In a drone's leg retract, a nut on an M4 x 0.7 stainless screw pushes a forked lever to raise the leg, and holds it on landing. Distances are sideways from the screw's axis: the fork's prongs begin at 3.6 mm on each side; in each runs a plastic slide block, 4 mm thick, centred at 5.6 mm, with a 5.53 mm bore that must turn on the nut; from 7.8 to 11.5 mm the housing has guide slots 4.06 mm high that stop the nut turning. A hard landing puts 1,100 N on the nut, 14° off square to the screw: 1,070 N across the screw and 270 N along it. One side must also carry a 2 x 3 mm magnet facing outward for position switches; 1,000 are needed a year.

The nut is a crosshead: it must thread, pivot and slide in one piece. Brass C360 runs well on stainless steel with grease and mills cleanly.

The body is 6 mm long, 6.8 wide and 7 high. That gives eight turns of thread and 0.2 mm of room to each prong. Round trunnions of 5.5 mm carry the blocks. Beyond them the same round is flattened to 4 mm, as shoes for the guide slots. The shoes stay inside the trunnion's diameter, so the blocks slide on over them.

On landing each shoe takes about 535 N, centred 3.95 mm outboard of its block. That bends the trunnion by 2,110 N mm on a section of 16.3 mm³, or some 130 MPa. The shoes end 11.3 mm from the axis, just inside the housing. One has a 2.05 mm hole, 3 mm deep, in which the magnet is glued flush.

The model, in OpenSCAD:

```openscad
// Drive nut. A crosshead. Each trunnion carries a slide block, and its end is a flat shoe in the housing. Thread, shoes and blocks get PTFE grease.

$fn = 96;
eps = 0.01;

M4 = 4;
FORK_OUT = 7.6;
NUT = [6, 6.8, 7];
TRUNNION_D = 5.5;
SHOE_H = 4;
MAGNET = [2, 3];
HOUSING_HALF = 11.5;
CHEEK = FORK_OUT + 0.2;

NUT_HALF = HOUSING_HALF - 0.2;
TRUNNION_HALF = CHEEK - 0.1;
MAGNET_SEAT = MAGNET[0] + 0.05;

// sketches in x and z, depth toward -y
module front() {
    rotate([90, 0, 0]) children();
}

module trunnions() {
    cylinder(d = TRUNNION_D, h = 2 * TRUNNION_HALF, center = true);
}

module shoes() {
    linear_extrude(2 * NUT_HALF, center = true)
        intersection() {
            circle(d = TRUNNION_D);
            square([TRUNNION_D, SHOE_H], center = true);
        }
}

difference() {
    union() {
        front() {
            trunnions();
            shoes();
        }
        cube(NUT, center = true);
    }

    // thread
    rotate([0, 90, 0])
        cylinder(d = M4, h = 2 * NUT[0], center = true);

    // magnet seat
    front()
        translate([0, 0, -NUT_HALF - eps])
            cylinder(d = MAGNET_SEAT, h = MAGNET[1] + eps);
}
```
